One of the two runners on which a field drone lands.

- It hangs under the middle of one leg and leans 10° from upright with it. The leg's end is 30 mm above the runner's ground line.
- A foot on the leg grips it from both sides over 48 mm of its length, with two M3 bolts 32 mm apart, 14 mm above the ground line.
- A hard landing puts 243 N on it, straight up from flat ground.
- The craft must stand on a 15° slope, nose up or down. Its centre of gravity is 350 mm up, within 10 mm of the middle.
- Stubble and uneven soil; it shouldn't rock on a bump under its middle.
- Weight counts. 80 a year.

A blade on edge is stiff against the ground's push, light, and simply cut from sheet: 6061-T6, by laser, its edges brushed by hand and then anodised.

At 400 mm long it lets the craft tip only at about 28°. The underside is 4 mm higher in the middle, so the blade stands on its two ends and doesn't rock.

Each end then takes about 121 N, some 160 mm from the foot's edge. The blade is 26 mm deep there, so upward bending gives only 68 MPa. The 10° lean adds 21 N sideways, and that gives another 125. Together they make about 190 MPa against a yield of 240, with a thickness of 2.5 mm. A 2 mm sheet would reach 280 and bend.

Toward the ends the load's lever shrinks, so the blade tapers to 11 mm. The two bolt holes are 3.4 mm.

CAD program (CadQuery, mm):

```python
"""Skid. A blade on edge, lying flat here: x along it, y up. It stands on its two ends."""

import cadquery as cq

CLEAR = 3.4
SKID = (400, 30, 11, 2.5)  # length, height in the middle and at the ends, thickness
FOOT_BOLTS = [(-12, 36), (12, 36), (-16, 14), (16, 14)]

length, high, low, thick = SKID
skid = (
    cq.Workplane("XY")
    .polyline([(0, 4), (60, 4), (length / 2 - 30, 0), (length / 2, 0), (length / 2, low), (24, high), (0, high)])
    .close()
    .extrude(thick)
    .edges("|Z and >X")
    .fillet(3)
    .mirror("YZ", union=True)
)
holes = cq.Workplane("XY").pushPoints(FOOT_BOLTS[2:]).circle(CLEAR / 2).extrude(thick)

result = skid.cut(holes)
```
